A robot's camera head rocks on a fixed 8 mm pin, and this part holds the pin on top of the turning mast. Measured from the pin's axis, it stands on a plate 19.5 mm below, in a channel 56 mm wide. The mast's two M5 threads lie 32 mm ahead, 8.5 mm to each side of the middle. The head's cradle straddles the part, with bush flanges 28 mm from the middle on each side. Its cross walls stand 42 mm ahead of the axis and 16 mm behind, and reach 8 mm below it; the head tilts 10° down and 40° up.

A fixed gear sector, 5 mm thick, sits on the same pin in the middle. Its flat foot is 16 mm below the axis and reaches 16 mm ahead and 6 mm behind. It must not turn under 3.75 N m, and neither it nor the pin may rattle. The pin goes in from the side by hand and has a locking groove 16 mm from the middle. Head and sensors weigh 2.5 kg. 50 a year.

I mill one block from 6061, so that pin bore, seat and slot keep their places to each other. It is 55.8 mm wide, which drops into the channel and leaves 0.1 mm at each bush flange. A boss of 8 mm radius surrounds the pin, 4 mm of metal round the bore, and stays small so the cradle can rock past it. The block itself ends 6 mm behind the axis: with the head 40° up, the rear wall's lower edge swings in to 16 cos 40° - 8 sin 40° = 7.1 mm, and clears it by 1.1 mm.

The sector stands in a slot 5.2 mm wide whose floor is 16 mm below the axis. Its foot rests flat there and can't turn. The shorter side gives 3,750 / 6 = 625 N. The pin lifts the block as hard, so the 3.5 mm floor carries that across to the slot's two cheeks. If only 5 mm of its length works, it bends at (625 x 5.2 / 8) / (5 x 3.5² / 6) = 40 MPa, and 6061-T6 yields at 240 MPa or more. An M4 set screw from the side clamps the sector and takes out the play. An M3 one from above enters the pin's groove.

Two 5.5 mm holes take M5 screws down to the mast, with heads sunk 6 mm. The block is anodised grey.

CAD program (CadQuery, mm):

```python
"""Pivot block. The pin's axis is Z, with zero in the block's middle; Y points up and -X ahead.

PAN_PLATE_Z, TILT_X, TILT_Z, PIVOT_BLOCK and the place in PIVOT_SEAM count from the mast's axis and the ground.
"""

import math
import cadquery as cq

SIDES = (-1, 1)
CLEAR = {3: 3.4, 4: 4.5, 5: 5.5, 6: 6.6, 8: 9.0}
STEM_SCREW_Y = 8.5
PAN_PLATE_Z = 420
PAN_PLATE_T = 12
PIVOT_SINK = 1.5
TILT_X = 32
TILT_Z = 450
PIN_D = 8
PIVOT_BLOCK, PIVOT_BOSS_R, SECTOR_FOOT, PIVOT_SEAM = (-6, 38, 27.9, 452), 8, 16, (18, 1, 0.5)  # the last is a shallow groove down each side: its place, width and depth
SECTOR_T = 5


def block(x0, x1, y0, y1, z0, z1):
    return (
        cq.Workplane("XY")
        .box(abs(x1 - x0), abs(y1 - y0), abs(z1 - z0))
        .translate(((x0 + x1) / 2, (y0 + y1) / 2, (z0 + z1) / 2))
    )


STEM_SCREWS = [(way * STEM_SCREW_Y, 0) for way in (-1, 1)]
PIVOT_LOW = PAN_PLATE_Z + PAN_PLATE_T - PIVOT_SINK
PIVOT_SCREW_SEAT, SECTOR_SLOT = PIVOT_BLOCK[3] - 6, (-SECTOR_T / 2 - 0.2, SECTOR_T / 2)
SECTOR_SCREW, SECTOR_THREAD, PIN_SCREW_Z = (-9, -11.5), 10, 16  # one set screw clamps the sector in its slot, the other locks the pin

(front, rear, half, top), (seam, width, deep) = PIVOT_BLOCK, PIVOT_SEAM

pivot = block(front - TILT_X, rear - TILT_X, PIVOT_LOW - TILT_Z, top - TILT_Z, -half, half)
pivot = pivot.union(cq.Workplane("XY").circle(PIVOT_BOSS_R).extrude(half, both=True))
pivot = (
    pivot.edges("|Z")
    .filter(
        lambda e: abs(math.hypot(e.Center().x, e.Center().y) - PIVOT_BOSS_R) < 0.01
        and abs(e.Center().y) > 0.1
    )
    .fillet(6.5)
)
pivot = pivot.cut(block(front - TILT_X, 20, -SECTOR_FOOT, 20, *SECTOR_SLOT))

sector_screw = cq.Plane(origin=(*SECTOR_SCREW, -half), xDir=(1, 0, 0), normal=(0, 0, -1))
pivot = (
    pivot.copyWorkplane(cq.Workplane(sector_screw))
    .pushPoints([(0, 0)])
    .cboreHole(4, 5, half + SECTOR_SLOT[0] - SECTOR_THREAD, half)
)
pivot = (
    pivot.copyWorkplane(cq.Workplane("ZX", origin=(0, PIVOT_BOSS_R, 0)))
    .pushPoints([(PIN_SCREW_Z, 0)])
    .hole(3, PIVOT_BOSS_R)
)
pivot = (
    pivot.copyWorkplane(cq.Workplane("XY", origin=(0, 0, half)))
    .pushPoints([(0, 0)])
    .cskHole(PIN_D, PIN_D + 1, 90)
)
for side in SIDES:
    pivot = pivot.cut(
        block(seam - TILT_X - width / 2, seam - TILT_X + width / 2, -30, 10, side * (half - deep), side * half)
    )
pivot = (
    pivot.copyWorkplane(cq.Workplane("ZX", origin=(-TILT_X, top - TILT_Z, 0)))
    .pushPoints(STEM_SCREWS)
    .cboreHole(CLEAR[5], 9, top - PIVOT_SCREW_SEAT)
)

result = pivot
```
